- Hides the rear end of a shoulder drive, with its plugs and leads, at the front of a humanoid's upper arm. It moves with the arm.
- Datum: the shoulder's centre. The drive's axis runs fore and aft, and the arm swings about it by 100°.
- Mounting face: 18 mm ahead, with two M3 threads 39 mm to each side and 19.5 mm below the axis. The frame behind it is round on top, with a radius of 43 mm.
- Drive: 78 mm across. Its cap ends 41 mm ahead; a lead arches over it to 49.3 mm ahead.
- A lead leaves downward, along the arm. The arm's own shell begins 24 mm below the axis.
- A shoulder cap that does not swing with the arm begins 45 mm from the axis on the body's side, and 53 mm above it.
- Must come off with a hex key from the front.
- Indoors, no load but touch. 40 a year.

Because the arm swings about the drive's own axis, a round cover stays inside the same circle at every angle. The top therefore follows the frame's 43 mm radius. The lower corners are 49 mm from the axis, but rise only to 46 mm above it at the end of the swing, and so stay under the cap.

The front stands 53 mm ahead. With a 1.8 mm wall, 1.9 mm remains over the arching lead, and 2.2 mm round the drive. The front edges are rounded by 22 mm, so that nothing catches on them. The underside is left open, which lets the lead run down the arm and the cover lift straight off.

Two lugs, 4 mm thick, lie on the mounting face and are cut back round the drive. The M3 screws reach them through bores from the front. These are 6.1 mm wide, with their middle 4 mm from the cover's side and from its lower edge, so only 0.95 mm of resin is left at both. At the side even that thins to a sharp edge over the last 6.4 mm, where the bore comes out through the rounded front; this edge must be sanded blunt before painting. That bears a touch, but is the first place to chip in a knock.

Printing in resin gives a smooth surface to paint, and makes lugs, bores and thin hood in one piece. At 40 a year a mould would cost more than the prints.

The part in CadQuery (millimetres):

```python
"""Shoulder cover. Hides the roll drive's cap and leads."""

import cadquery as cq

CLEAR = {2: 2.4, 2.5: 2.9, 3: 3.4, 4: 4.5, 5: 5.5, 6: 6.6, 8: 9}
HEAD = {2: 3.8, 2.5: 4.5, 3: 5.5, 4: 7, 5: 8.5, 6: 10, 8: 13}

MEDIUM_OD = 78
YOKE_FACE = -18
YOKE_EAR = -23.5
COVER_FRONT = -53
COVER_SCREWS = [(x, -19.5) for x in (-39, 39)]


def hood(wall):
    """Round on top; below the axis it goes on straight down to the yoke's ears."""
    radius = 43 - wall
    front = COVER_FRONT + wall
    return (
        cq.Workplane("XZ", origin=(0, front, 0))
        .moveTo(-radius, YOKE_EAR)
        .lineTo(-radius, 0)
        .threePointArc((0, radius), (radius, 0))
        .lineTo(radius, YOKE_EAR)
        .close()
        .extrude(front - YOKE_FACE)
        .faces("<Y")
        .edges("not <Z")
        .fillet(22 - wall)
    )


outside, inside = hood(0), hood(1.8)

yoke_plane = cq.Workplane("XZ", origin=(0, YOKE_FACE, 0))
lugs = (
    yoke_plane
    .pushPoints([(side * (33 + 42) / 2, (YOKE_EAR - 12) / 2) for side in (-1, 1)])
    .rect(42 - 33, -12 - YOKE_EAR)
    .extrude(4)
    .cut(cq.Workplane("XZ", origin=(0, YOKE_FACE, 0)).circle(MEDIUM_OD / 2 + 0.5).extrude(4))
)

cover = (
    outside
    .cut(inside)
    .union(lugs)
    .copyWorkplane(cq.Workplane("XZ", origin=(0, YOKE_FACE - 40, 0)))
    .pushPoints(COVER_SCREWS)
    .cboreHole(CLEAR[3], HEAD[3] + 0.6, 36, 40)
)

result = cover
```
